Warm air leaves our robot through a vent in the back of its lid, and service staff need somewhere to get hold of that lid. One piece should do both jobs: let about 12 litres of air a second out, keep drips and prying fingers from above out of the vent, and give one hand a lift.

The vent is 120 mm wide and 40 mm high with R8 corners; use its centre as datum. The lid is 3 mm ABS. Its surface there leans forward by about 9° and is slightly crowned from side to side. The lid weighs about 2 kg, but allow for a 100 N tug. Don't reach further than 80 mm out from the surface, or it will pass the base's rear. It's in plain view on a white cover. We build 150 a year.

A hood that is closed above and open below does both jobs: air turns downward, drips run off, and fingers go in from underneath. It stands 30 mm out. Behind a 2.5 mm front wall, that leaves 27.5 mm of depth over the vent's full 120 mm width, enough for four fingers. The mouth is 33 cm², smaller than the vent, so the air leaves at about 3.6 m/s.

The back is cut to the lid's own crowned, leaning surface and bonded to it. The land is about 11 mm wide above the vent and 8 mm at each side, more than 2,000 mm² in all. A 100 N lift shears the bond at 0.05 MPa and peels it at about 0.2 MPa.

The sides and top taper outward, and the outer edge is rounded by 4 mm for the hand. That alone would leave the front wall's lower inner edge, which the fingers bear on, sharp at about 70°, so this edge is rounded too, by 1 mm. A nylon powder print gives the hollow and the fitted back without a tool, and paint matches it to the cover.

The model, in FreeCAD:

```python
"""Lid grip. A hood over the lid's exhaust; fingers go in from below to lift the lid.

The origin is the robot's, on the floor between its drive wheels, with x forward and z up; the vent's centre is 797 above it and about 205 behind.
"""

import math
import FreeCAD as App
import Part
from FreeCAD import Vector

AFT = Vector(-1, 0, 0)
UP = Vector(0, 0, 1)
CROWN = 12  # each face bulges so far between its corners
BODY_ROWS = [(255, 303, -273, 253, 45, 105), (620, 260, -232, 222, 48, 92), (960, 198, -176, 179, 55, 80)]
DOME_R, DOME_X, DOME_TOP, LID_EDGE_R = 1000, 210, 938, 45
GRIP_W, GRIP_H, GRIP_OUT, GRIP_WALL, GRIP_Z, GRIP_VENT = 136, 62, 30, 2.5, 797, (120, 40, 8)


def plan(row):
    """The base's outline at one height: four crowned faces with round corners."""
    z, front, rear, half, front_r, rear_r = row
    mid = (front + rear) / 2
    end_r = ((half - CROWN) ** 2 + CROWN ** 2) / (2 * CROWN)
    side_r = (((front - rear) / 2 - CROWN) ** 2 + CROWN ** 2) / (2 * CROWN)
    crowns = [Vector(front, 0, z), Vector(mid, half, z), Vector(rear, 0, z), Vector(mid, -half, z)]
    # centre and radius of each face's arc
    faces = [
        (Vector(front - end_r, 0, z), end_r),
        (Vector(mid, half - side_r, z), side_r),
        (Vector(rear + end_r, 0, z), end_r),
        (Vector(mid, side_r - half, z), side_r),
    ]
    corners = []
    for (a, a_r), (b, b_r), r in zip(faces, faces[1:] + faces[:1], (front_r, rear_r, rear_r, front_r)):
        # the corner's arc touches both faces from inside
        way = b - a
        foot = ((a_r - r) ** 2 - (b_r - r) ** 2 + way.Length ** 2) / (2 * way.Length)
        way.normalize()
        centre = a + way * foot + UP.cross(way) * math.sqrt((a_r - r) ** 2 - foot ** 2)
        start = a + (centre - a) * (a_r / (a_r - r))
        end = b + (centre - b) * (b_r / (b_r - r))
        bisector = (start + end) * 0.5 - centre
        bisector.normalize()
        corners.append(Part.Arc(start, centre + bisector * r, end))
    edges = []
    for i, crown in enumerate(crowns):
        edges.append(Part.Arc(corners[i - 1].EndPoint, crown, corners[i].StartPoint).toShape())
        edges.append(corners[i].toShape())
    return Part.Wire(edges)


def base_body():
    body = Part.makeLoft([plan(row) for row in BODY_ROWS], True, False)
    dome = Part.makeSphere(DOME_R)
    # the sphere's seam and poles stay clear of the lid
    dome.Placement = App.Placement(
        Vector(DOME_X, 0, DOME_TOP - DOME_R),
        App.Rotation(Vector(1, 0, 0), 90) * App.Rotation(Vector(0, 0, 1), -90),
    )
    body = body.common(dome).Solids[0]
    lid = [f for f in body.Faces if isinstance(f.Surface, Part.Sphere)][0]
    return body.makeFillet(LID_EDGE_R, lid.Edges)


def on_skin(solid, start, way):
    """The placement that touches the skin where a line from inside comes out; its z points out and its x is level."""
    inside = Part.makeLine(start, start + way * 1000).common(solid)
    point = max((v.Point for v in inside.Vertexes), key=lambda p: p.dot(way))
    face = min(solid.Faces, key=lambda f: f.distToShape(Part.Vertex(point))[0])
    normal = face.normalAt(*face.Surface.parameter(point))
    x_dir = UP.cross(normal)
    return App.Placement(point, App.Rotation(x_dir, normal.cross(x_dir), normal, "ZXY"))


def rounded_rectangle(width, height, radius, y, z):
    x, h = width / 2 - radius, height / 2 - radius
    centres = [Vector(x, y - h, z), Vector(x, y + h, z), Vector(-x, y + h, z), Vector(-x, y - h, z)]
    arcs = []
    for i, centre in enumerate(centres):
        a, b, c = [math.radians(90 * i + turn) for turn in (-90, -45, 0)]
        arcs.append(Part.Arc(*[centre + Vector(math.cos(t), math.sin(t), 0) * radius for t in (a, b, c)]))
    edges = []
    for arc, following in zip(arcs, arcs[1:] + arcs[:1]):
        edges.append(arc.toShape())
        edges.append(Part.makeLine(arc.EndPoint, following.StartPoint))
    return Part.Wire(edges)


body = base_body()
skin = on_skin(body, Vector(0, 0, GRIP_Z), AFT)

# the hood is drawn on the skin: x level, y up, z out
hood = Part.makeLoft([
    rounded_rectangle(GRIP_W + 2, GRIP_H + 4, 8, 0, -4),
    rounded_rectangle(GRIP_W - 10, GRIP_H - 14, 7, -6, GRIP_OUT),
], True, False)
front = max(hood.Faces, key=lambda f: f.CenterOfMass.z)
hood = hood.makeFillet(4, front.Edges)

top, out, lip = GRIP_VENT[1] / 2, GRIP_OUT - GRIP_WALL, 1 - GRIP_H / 2
side = -GRIP_VENT[0] / 2
# the front wall's lower inner edge, which the fingers bear on
lip_r = 1
centre = Vector(side, lip + lip_r / math.tan(math.radians(22.5)), out + lip_r)
lip_arc = Part.Arc(
    centre + Vector(0, 0, -lip_r),
    centre - Vector(0, math.cos(math.radians(22.5)), math.sin(math.radians(22.5))) * lip_r,
    centre + Vector(0, -math.sqrt(0.5), math.sqrt(0.5)) * lip_r,
)
outline = Part.makePolygon([
    lip_arc.EndPoint,
    Vector(side, lip + 5, out + 5),
    Vector(side, -GRIP_H, out + 5),
    Vector(side, -GRIP_H, -6),
    Vector(side, top, -6),
    Vector(side, top, 4),
    Vector(side, top - 6, out),
    lip_arc.StartPoint,
])
hollow = Part.Face(Part.Wire(outline.Edges + [lip_arc.toShape()])).extrude(Vector(GRIP_VENT[0], 0, 0))
hood = hood.cut(hollow)
hood.Placement = skin

result = hood.cut(body).removeSplitter()
Part.show(result)
```
